One part at the tail of a quadcopter must hold the video transmitter and three antennas. Datum: frame centre on the deck; x aft, z up.

- Two 5.5 mm standoffs at (92, ±15.5), 35 mm tall, with a plate screwed on top that must bear on them alone. It ends at x = 97.
- Transmitter 28 x 28 x 7 mm, centred at x = 122, M2 threads 5 mm deep on a 20 mm square. M2 x 12 screws come up through the 2.5 mm deck, which ends at x = 140. It needs air around it.
- SMA socket at (157, 0, 47), pointing aft and 10° up: 6.35 mm thread, 8 mm hexagon that must not turn. Its antenna is 160 mm long and weighs 12 g.
- Dipole at (158, 0, 1), lying across: soft hub 6 mm thick and 14 mm long, thin rods each side, removable by hand.
- Whip, 2.6 mm thick, hanging at (91, -23) with its top at z = 14.

Outdoor knocks. 600 a year.

A tilted socket, a sideways clip and upright sleeves would need several slides in a mould. At 600 a year I print the holder in PA12 powder, which is tough and lets the clip flex.

Two sleeves slip over the standoffs with 0.25 mm all round. They are 34.7 mm tall, so the plate above clamps metal. From them 2.5 mm side walls run aft, 40 mm apart outside. That leaves 3.5 mm of air on each side of the transmitter, and the walls have windows.

Bosses lift the transmitter 5 mm above the deck. An M2 x 12 screw then enters its thread by 12 - 2.5 - 5 = 4.5 mm and can't bottom.

The walls close in to a 3 mm panel for the SMA socket. Behind it an 8.3 mm hexagonal pocket stops the socket from turning.

The dipole snaps through a 5.2 mm mouth into a 5.7 mm seat, which squeezes its soft hub. Cheeks at both ends keep it central, and 2.2 mm slots pass the rods. The whip is glued in a 2.7 mm bore.

The model, in build123d:

```python
"""Tail holder. Drawn in the frame's x and y, standing on z = 0."""

from build123d import *

ARM_T = 6
PLATE_T = 2.5
STANDOFF_D = 5.5
STANDOFF_L = 35
Z_ARM = 89
Z_MAIN = Z_ARM + ARM_T
Z_DECK = Z_MAIN + PLATE_T
M2_CLEAR = 2.4
VTX_PITCH = 20
TAIL_POST = (92, 15.5)
QUADRANTS = [(-1, -1), (-1, 1), (1, 1), (1, -1)]
TAIL_W, TAIL_WALL, TAIL_END, TAIL_FLOOR, TAIL_H = 40, 2.5, 142, 2, 39
VTX_X = 122
VTX_LIFT = 3
SMA_AT = (157, 0, Z_DECK + 47)
SMA_RISE = 10
SMA_HOLE = 6.5
SMA_PANEL = 3
SMA_FLATS, SMA_HEX_H, SMA_KEY_PLAY = 8, 2, 0.3  # its hexagon lies in a pocket behind the panel
DIPOLE_AT = (158, 0, Z_DECK + 1)
DIPOLE_HUB = (6, 14)
CLIP_MOUTH, CLIP_SEAT, CLIP_ROOM, CLIP_CHEEK, CLIP_SLOT = 5.2, 5.7, DIPOLE_HUB[1] + 0.6, 1.6, 2.2  # the clip grips the soft hub between two cheeks
WHIP_AT = (91, -23, Z_DECK + 14)
WHIP_D = 2.6
MIN = (Align.CENTER, Align.CENTER, Align.MIN)


def both(x, y):
    return [(x, -y), (x, y)]


def four(x, y):
    return [(sx * x, sy * y) for sx, sy in QUADRANTS]


def mirrored(half):
    """An outline's corners from those on its +y side."""
    return half + [(x, -y, r) for x, y, r in reversed(half) if y]


def rounded(corners, plane=Plane.XY):
    """A sketch through corners (x, y, radius)."""
    with BuildSketch() as outline:
        Polygon(*[c[:2] for c in corners], align=None)
        for x, y, r in corners:
            if r:
                fillet(outline.vertices().sort_by_distance((x, y, 0))[0], r)
    return plane * outline.sketch


VTX_SCREWS = [(VTX_X + x, y) for x, y in four(VTX_PITCH / 2, VTX_PITCH / 2)]
SMA_PLACE = Pos(*SMA_AT) * Rot(0, 90 - SMA_RISE, 0)

h, (px, py), lower = TAIL_W / 2, TAIL_POST, Pos(0, 0, -Z_DECK)
wall = [(px, 0, 0), (TAIL_END, 0, 3), (TAIL_END, TAIL_H, 0), (112, TAIL_H - 1, 0), (99, STANDOFF_L - 0.3, 0), (px, STANDOFF_L - 0.3, 0)]
with BuildPart() as holder:
    extrude(rounded(wall, Plane.XZ.offset(-h)), TAIL_WALL, dir=(0, -1, 0))
    extrude(rounded([(112, 4, 1.5), (134, 4, 1.5), (131, 13, 2), (116, 13, 2)], Plane.XZ.offset(-h)), TAIL_WALL, dir=(0, -1, 0), mode=Mode.SUBTRACT)
    with Locations((px, py)):
        Cylinder(4.8, STANDOFF_L - 0.3, align=MIN)
    for x, y, z, tall in ((TAIL_END - 0.5, h, TAIL_H - 7, 14), (SMA_AT[0] - 1.5, 9, SMA_AT[2] - Z_DECK, 14)):
        with BuildSketch(Plane.YZ.offset(x)):
            with Locations((y - TAIL_WALL / 2, z)):
                Rectangle(TAIL_WALL, tall)
    loft()
    mirror(about=Plane.XZ)
    with Locations((VTX_X, 0)):
        Box(36, TAIL_W - TAIL_WALL, TAIL_FLOOR, align=MIN)
        Box(12, 12, TAIL_FLOOR, align=MIN, mode=Mode.SUBTRACT)
    with Locations(*VTX_SCREWS):
        Cylinder(2.8, TAIL_FLOOR + VTX_LIFT, align=MIN)
        Cylinder(M2_CLEAR / 2, TAIL_FLOOR + VTX_LIFT, align=MIN, mode=Mode.SUBTRACT)
    with BuildSketch(Plane(lower * SMA_PLACE)):
        RectangleRounded(16, 19, 2)
        Circle(SMA_HOLE / 2, mode=Mode.SUBTRACT)
    extrude(amount=-SMA_PANEL)
    with BuildSketch(Plane(lower * SMA_PLACE).offset(-SMA_PANEL)):
        RectangleRounded(14, 14, 2)
        RegularPolygon((SMA_FLATS + SMA_KEY_PLAY) / 2, 6, major_radius=False, mode=Mode.SUBTRACT)
    extrude(amount=-SMA_HEX_H)
    dx, dz = DIPOLE_AT[0], DIPOLE_AT[2] - Z_DECK
    extrude(rounded([(138, 0, 0), (143, 0, 0), (147, dz - 5.5, 2), (dx + 5.5, dz - 5.5, 5), (dx + 5.5, dz + 6, 5), (146, 14, 3), (138, 14, 1)], Plane.XZ), CLIP_ROOM / 2 + CLIP_CHEEK, both=True)
    with Locations(Pos(dx, 0, dz) * Rot(90, 0, 0)):
        Cylinder(CLIP_SEAT / 2, CLIP_ROOM, mode=Mode.SUBTRACT)
    mouth = [(0, CLIP_MOUTH / 2), (2.5, CLIP_MOUTH / 2), (6, CLIP_MOUTH / 2 + 1.2)]
    extrude(rounded([(dx + x, dz + z, 0) for x, z, _ in mirrored([(*p, 0) for p in mouth])], Plane.XZ), CLIP_ROOM / 2, both=True, mode=Mode.SUBTRACT)
    with BuildSketch(Plane.XZ):
        with Locations((dx + 4, dz)):
            SlotCenterToCenter(8, CLIP_SLOT)
    extrude(amount=TAIL_W / 2, both=True, mode=Mode.SUBTRACT)
    with Locations((147, 0, 3.2)):
        Box(22, 4, 4.4, mode=Mode.SUBTRACT)  # way for the dipole's lead
    with Locations((*WHIP_AT[:2], 5)):
        Cylinder(3.4, 9, align=MIN)
        Cylinder(WHIP_D / 2 + 0.05, 9, align=MIN, mode=Mode.SUBTRACT)
    with Locations(*both(px, py)):
        Cylinder(STANDOFF_D / 2 + 0.25, STANDOFF_L, align=MIN, mode=Mode.SUBTRACT)

result = holder.part
```
